Please design the axle for the small nose roller of a cat toy car.

The roller is 3.2 mm wide with a 1.7 mm bore, and must spin freely on it. It runs between two ABS cheeks 3.7 mm apart. Taking the roller's middle as datum, a 1.5 mm hole enters from the right cheek's outer face at 5 to 5.5 mm, crosses both cheeks and ends blind 4 mm to the left.

In the worst case a cat lands over the nose and the roller carries 50 N. Floors may be wet, and hair winds round anything that sticks out. The axle must not creep out in use. It goes in from the right, on a hand assembly line, 200,000 times a year.

Wet floors and a small diameter point to stainless wire, 304, cut and formed on a heading machine with no turning.

At 1.5 mm the pin fits the hole. With 50 N in the middle of a 3.7 mm span the bending stress is 50 x 3.7/4 / 0.331 = 140 MPa, which hard-drawn wire carries easily.

It is 8 mm long. Pushed to the blind end, it stops 1 mm or more below the right cheek's face, so nothing sticks out to gather hair. About 2.1 mm sits in each cheek, and 25 N on 1.5 x 2.1 mm is 8 MPa on the ABS.

A knurl 1.8 mm long, 1.58 across its crests, grips the right cheek. It is on the end that goes in last, so it never passes the roller or scrapes the far hole. The leading end has a 0.15 mm chamfer to find its way.

The part in build123d (millimetres):

```python
"""Roller pin. z runs to the left from its knurled right end, which lies 4 mm to the right of the roller's middle."""

from build123d import *

ROLLER_PIN_D, PIN_L, PIN_KNURL_L = 1.5, 8, 1.8
SHAFT_LEAD = 0.3
KNURL_RISE = 0.08


def pin_profile():
    """The roller's pin, with the knurl on the end that goes in last."""
    radius, crest, lead = ROLLER_PIN_D / 2, (ROLLER_PIN_D + KNURL_RISE) / 2, SHAFT_LEAD / 2
    return [(0, 0), (crest, 0), (crest, PIN_KNURL_L - lead), (radius, PIN_KNURL_L), (radius, PIN_L - lead), (radius - lead, PIN_L), (0, PIN_L)]


with BuildPart() as pin:
    with BuildSketch(Plane.XZ):
        Polygon(*pin_profile(), align=None)
    revolve(axis=Axis.Z)

result = pin.part
```
